The shaft wanted here carries a propeller on a toy quadcopter, at up to 4,800 rpm, with 45 mN m of torque and 2.6 N of lift. Heights count from the lower face of the lower bearing. Two ball bearings of 4 mm bore and 3 mm width stand at 0 and 20 mm. A gear above them drives through a 1.5 x 6 mm spring pin at 31 mm, and the propeller is driven by another at 37.5 mm, parallel to the first. On half the shafts, those for anticlockwise propellers, this second pin stands 1 mm off centre, flush on one side, and drives by its other end alone. A 1.7 mm screw square to the pins keeps the propeller on at 64.2 mm, and a push-on cap needs plain shaft up to about 70 mm. Lift is passed to the lower bearing by a 0.4 mm DIN 471 circlip under a 0.3 mm washer, with 0.2 mm of end float. It runs in open air, and low mass counts; 240,000 a year.

The loads are small, so a solid bar would be wasted mass. A 4 x 0.5 mm tube of the same length weighs about 3.2 g against 7.3 g solid. I choose stainless 304 tube, bought ground to h6, so the bearing fit comes with the stock and the outside is never machined to size.

What remains is cutting to 72.7 mm, chamfering both ends by 0.2 mm, one groove and three cross holes. The groove is 0.5 mm wide on 3.8 mm, which still leaves a 0.4 mm wall under the clip. Its lower face, which carries the clip under lift, lies 0.9 mm below the bearing: 0.2 mm of float, 0.3 mm of washer and 0.4 mm of clip.

The pin holes are 1.5 mm, for the spring pins to grip. At full torque each wall takes 45 / 3.5 = 13 N from a centred pin, or 13 / (1.5 x 0.5) = 17 MPa. Where the propeller bears on one end alone, about 3 mm from the axis, it pushes with 45 / 3 = 15 N, and the near wall takes 15 x (3 + 1.75) / 3.5 = 20 N, or 27 MPa. That is still little for 304. The screw's hole is 1.8 mm, so the screw passes freely and holds the propeller in shear.

The model, in CadQuery:

```python
"""Rotor shaft. A length of stock tube, bought ground to h6.
The lower face of the lower bearing lies at z = -11 (POD_SEAM), so z here is the brief's height less 11 mm."""

import cadquery as cq

SMALL_CLEAR = 1.8
POD_SEAM = -11
SHAFT_D, SHAFT_BORE, SHAFT_LOW, SHAFT_TOP, SHAFT_CHAMFER = 4, 3, -13.2, 59.5, 0.2
END_FLOAT = 0.2
WASHER_T = 0.3
CLIP_D = 3.8
CLIP_T = 0.4
GROOVE_W = 0.5
CLIP_TOP = POD_SEAM - END_FLOAT - WASHER_T
GEAR_PIN_Z = 20
PROP_PIN_Z = 26.5
SPRING_PIN_D = 1.5
CROSS_Z = 53.2

shaft = (
    cq.Workplane("XY", origin=(0, 0, SHAFT_LOW))
    .circle(SHAFT_D / 2)
    .extrude(SHAFT_TOP - SHAFT_LOW)
    .faces("<Z or >Z")
    .edges()
    .chamfer(SHAFT_CHAMFER)
)

groove = (
    cq.Workplane("XY", origin=(0, 0, CLIP_TOP - CLIP_T))
    .circle((SHAFT_D + 1) / 2)
    .circle(CLIP_D / 2)
    .extrude(GROOVE_W)
)
bore = (
    cq.Workplane("XY", origin=(0, 0, SHAFT_LOW))
    .circle(SHAFT_BORE / 2)
    .extrude(SHAFT_TOP - SHAFT_LOW)
)
pin_holes = (
    cq.Workplane("YZ")
    .pushPoints([(0, GEAR_PIN_Z), (0, PROP_PIN_Z)])
    .circle(SPRING_PIN_D / 2)
    .extrude(SHAFT_D, both=True)
)
cross_hole = (
    cq.Workplane("XZ")
    .center(0, CROSS_Z)
    .circle(SMALL_CLEAR / 2)
    .extrude(SHAFT_D, both=True)
)

result = shaft.cut(groove).cut(bore).cut(pin_holes).cut(cross_hole)
```
